A swivel drive stops when its lever meets a shock absorber. This part holds the right-hand absorber, seen from the back, and can be clamped anywhere along 135° of the drive's rear face. 1,500 a year.

Measure from the shaft axis and that face: "out" is sideways, "up" is along the absorber.
- The face has a ring slot from Ø62 to Ø80. One M8 cap screw, at radius 35.5 and 39° above the sideways line, pulls a nut behind it with 24 kN.
- The absorber is M16x1, parallel to "up", 46 mm out and 14 mm behind the face. Its stop face is at 14.5 mm up, and two 19 mm nuts lock it from above at 36 mm.
- The lever's Ø44 hub turns beside the holder, and its arm comes from below.
- The lever pushes up with 1.2 kN at most.
- An M3 limit screw at the top of the drive, at radius 47.3, ends the holder's way up. Its head, Ø5.5 and 3 mm high, stands on the face.
- An optional switch bracket sits on the holder's rear. It needs a pad there, with a Ø1.6 hole 2 mm deep at 49 mm out and 19 mm up.
- The holder must not twist while it is being set.
- Users touch it. Stay within 30 mm behind the face.

A curved inner side, a thread boss and two curved pads in one small block would take a lot of milling, so it is investment cast in steel. The base, the pads' flanks, holes and thread are machined, then it is tumbled to break the edges and zinc plated.

Two pads, one each side of the screw, enter the ring slot by 4 mm with 0.1 mm of play. They guide the holder round and keep it square while the screw is loose. Tight, 24 kN at a friction of 0.15 grips with 3.6 kN. The lever's 1.2 kN at 46 mm comes to 1.55 kN at the screw's radius.

The block is 25 mm deep. The absorber's thread is 21 mm long, in a boss of 10 mm radius, and the flat top takes the lock nuts. The inner side is hollowed to radius 24.5, which clears the lever's hub by 2.5 mm. The screw's head is sunk 7.5 mm. A 6 mm pocket in the rear takes out metal between screw and absorber.

The model, in OpenSCAD:

```openscad
// Right holder, built as the left one and mirrored. The origin is on the shaft axis, in the drive's rear face; out is -X, up is +Y, behind the face is -Z.

$fn = 96;
eps = 0.01;

CAST_R = 0.8;
M16_FINE_D = 16;
M8_SEAT = [8.5, 15, 7.5];  // clearance hole and counterbore of a cap screw: hole, d, depth
DRILL_POINT = 140;  // point angle
MOUTH = 0.3;  // the chamfer of a hole's mouth
DRUM_D = 130;
SLOT_IN_D = 62;
SLOT_OUT_D = 80;
HOLDER_T = 25;
HOLDER_TOP = 36;
HOLDER_BOTTOM = 15;
HOLDER_HEEL = 13.4;
HOLDER_IN_R = 24.5;
HOLDER_OUT = 55.8;
HOLDER_BULGE = 1.6;
HOLDER_EDGE_ANGLE = 54.5;
CLAMP_R = (SLOT_IN_D + SLOT_OUT_D) / 4;
CLAMP_ANGLE = 39;
CLAMP_AT = [CLAMP_R * cos(CLAMP_ANGLE), CLAMP_R * sin(CLAMP_ANGLE)];
// a pad on each side of the screw rides in the ring slot
PAD_L = 4;
PAD_PLAY = 0.1;
PAD_OFF = 5.5;
ABSORBER_R = 46;
ABSORBER_Z = -14;
ABSORBER_BOSS_R = 10;
POCKET_DEPTH = 6;
POCKET_OUT = 52;
POCKET_TOP = 34.2;
POCKET_BOTTOM = 16.4;
POCKET_BOSS_R = 8.9;
// seat of the optional switch bracket
SWITCH_PAD = [45.5, 23];
SWITCH_HOLE = [49, 19];
SWITCH_HOLE_D = 1.6;
SWITCH_HOLE_DEPTH = 2;
RIB_GROOVE = [53.8, 1.2, 0.6];  // place, width, depth


// Points of an arc about c, from angle a to angle b.
function arc(c, r, a, b, n = 24) =
    [for (i = [0:n]) let (t = a + (b - a) * i / n) c + r * [cos(t), sin(t)]];

// Length of a drill's point.
function point(d) = d / 2 / tan(DRILL_POINT / 2);

// A blind hole from z = 0 downward.
module drilled(d, depth, mouth = 0) {
    rim = mouth > 0
        ? [[d / 2 + mouth, 1], [d / 2 + mouth, 0], [d / 2, -mouth]]
        : [[d / 2, 1]];
    rotate_extrude()
        polygon(concat([[0, 1]], rim, [[d / 2, -depth], [0, -depth - point(d)]]));
}

module holder_outline() {
    slope = tan(90 - HOLDER_EDGE_ANGLE);
    out = HOLDER_OUT + 2 * HOLDER_BULGE;
    difference() {
        polygon([
            [HOLDER_HEEL * slope, HOLDER_HEEL],
            [CLAMP_AT[0], HOLDER_HEEL],
            [ABSORBER_R - ABSORBER_BOSS_R, HOLDER_BOTTOM],
            [out, HOLDER_BOTTOM],
            [out, HOLDER_TOP],
            [HOLDER_TOP * slope, HOLDER_TOP]
        ]);
        circle(HOLDER_IN_R, $fn = 240);
    }
}

module pocket_outline() {
    x = CLAMP_AT[0];
    y = CLAMP_AT[1];
    difference() {
        polygon(concat(
            [[x + 3, POCKET_BOTTOM], [SWITCH_PAD[0], POCKET_BOTTOM], SWITCH_PAD],
            arc([POCKET_OUT - CAST_R, SWITCH_PAD[1] + CAST_R], CAST_R, -90, 0),
            arc([POCKET_OUT - CAST_R, POCKET_TOP - CAST_R], CAST_R, 0, 90),
            [[x + 3.5, POCKET_TOP], [x + 3.5, POCKET_TOP - 1.2],
             [x + POCKET_BOSS_R - 0.8, y + 3]]
        ));
        translate(CLAMP_AT) circle(POCKET_BOSS_R);
    }
}

module pocket() {
    difference() {
        translate([0, 0, -HOLDER_T - eps])
            linear_extrude(POCKET_DEPTH + eps) pocket_outline();
        translate([ABSORBER_R, HOLDER_TOP, ABSORBER_Z])
            rotate([90, 0, 0]) cylinder(r = ABSORBER_BOSS_R, h = HOLDER_TOP);
    }
}

// seen along the absorber: the outer side is crowned
module crowned_block() {
    r = (pow(HOLDER_T / 2, 2) + pow(HOLDER_BULGE, 2)) / (2 * HOLDER_BULGE);
    a = asin(HOLDER_T / 2 / r);
    translate([0, HOLDER_TOP + 1, 0])
        rotate([90, 0, 0])
            linear_extrude(HOLDER_TOP + 1)
                polygon(concat(
                    arc([HOLDER_OUT + HOLDER_BULGE - r, -HOLDER_T / 2], r, -a, a),
                    [[0, 0], [0, -HOLDER_T]]
                ));
}

// the pads that ride in the ring slot
module pads() {
    translate([0, 0, -eps])
        linear_extrude(PAD_L + eps)
            difference() {
                circle(SLOT_OUT_D / 2 - PAD_PLAY, $fn = 240);
                circle(SLOT_IN_D / 2 + PAD_PLAY, $fn = 240);
                rotate(CLAMP_ANGLE) square([DRUM_D, 2 * PAD_OFF], center = true);
            }
}

// The left holder without its holes.
module holder_casting() {
    difference() {
        intersection() {
            union() {
                crowned_block();
                pads();
            }
            translate([0, 0, -HOLDER_T - 1])
                linear_extrude(2 * (HOLDER_T + 1)) holder_outline();
        }
        pocket();
        translate([RIB_GROOVE[0], HOLDER_TOP / 2, -HOLDER_T])
            cube([RIB_GROOVE[1], 2 * HOLDER_TOP, 2 * RIB_GROOVE[2]], center = true);
    }
}

module left_holder() {
    difference() {
        holder_casting();
        translate([CLAMP_AT[0], CLAMP_AT[1], -HOLDER_T - eps]) {
            cylinder(d = M8_SEAT[0], h = HOLDER_T + PAD_L + 1);
            cylinder(d = M8_SEAT[1], h = M8_SEAT[2] + eps);
        }
        translate([SWITCH_HOLE[0], SWITCH_HOLE[1], -HOLDER_T])
            rotate([180, 0, 0]) drilled(SWITCH_HOLE_D, SWITCH_HOLE_DEPTH);
        translate([ABSORBER_R, HOLDER_TOP, ABSORBER_Z])
            rotate([-90, 0, 0]) drilled(M16_FINE_D, HOLDER_TOP, MOUTH);
    }
}

mirror([1, 0, 0]) left_holder();
```
